Where the leads leave a motor, one piece must hold a power socket and steady the signal leads. Datum: the middle of the piece's underside, on a flat aluminium plate; x runs along the leads.
- Socket: 12.5 mm wide and 5.5 mm high, centred at y = -5, lying on the plate. It has two ears, 14.5 mm wide, with 7.1 mm between them along x. It carries 340 V and must resist plugging and unplugging by hand.
- Signal leads, 5 V: seven, 0.8 mm thick with soft silicone covers, side by side over 6.2 mm, centred at y = 7.
- Plate: clearance holes for M3 at y = ±14.5; the screws come from below and stand 6.5 mm up.
- Room: a window 40 mm wide and 9 mm high.

Indoor use, up to about 60 C. Quantity: 200 a year.

Plugging forces go into the socket's ears, so the clamp is 7 mm wide and fits between them with 0.1 mm to spare. Its tunnel, 12.6 x 5.6 mm, only locates the socket and does not squeeze it.

The signal leads get their own tunnel, 6.8 mm wide and 0.7 mm high. That presses their 0.8 mm covers by 0.1 mm: enough to hold them, without cutting in. Between the tunnels stands a 2.3 mm wall of acetal, which keeps the 340 V socket apart from the 5 V leads.

Acetal insulates, and it takes M3 threads directly, so the screws from below need no nuts. The block is 36 mm long and 8 mm high, inside the window, with 2.4 mm of material over the socket. For 200 a year it is milled from plate, since a mould would not pay. Tumbling rounds the edges that touch the leads.

CAD program (CadQuery, mm):

```python
"""Cable clamp."""

import cadquery as cq

PHASE_W = 12.5
PHASE_H = 5.5
PHASE_PLAY = 0.1
PHASE_Y = -5
CLAMP_W = 7
CLAMP_L = 36
CLAMP_H = 8
PHASE_TUNNEL, SIGNAL_TUNNEL = (PHASE_Y, PHASE_W + PHASE_PLAY, PHASE_H + PHASE_PLAY), (7, 6.8, 0.7)  # y, width, height
CLAMP_HOLES = [(0, -14.5), (0, 14.5)]
UP = (True, True, False)


clamp = cq.Workplane("XY").box(CLAMP_W, CLAMP_L, CLAMP_H, centered=UP).edges("|Z").fillet(2)
for y, width, height in (PHASE_TUNNEL, SIGNAL_TUNNEL):
    clamp = clamp.cut(cq.Workplane("XY", origin=(0, y, 0)).box(CLAMP_W, width, height, centered=UP))
clamp = clamp.faces(">Z").workplane(origin=(0, 0, CLAMP_H)).pushPoints(CLAMP_HOLES).hole(3)

result = clamp
```
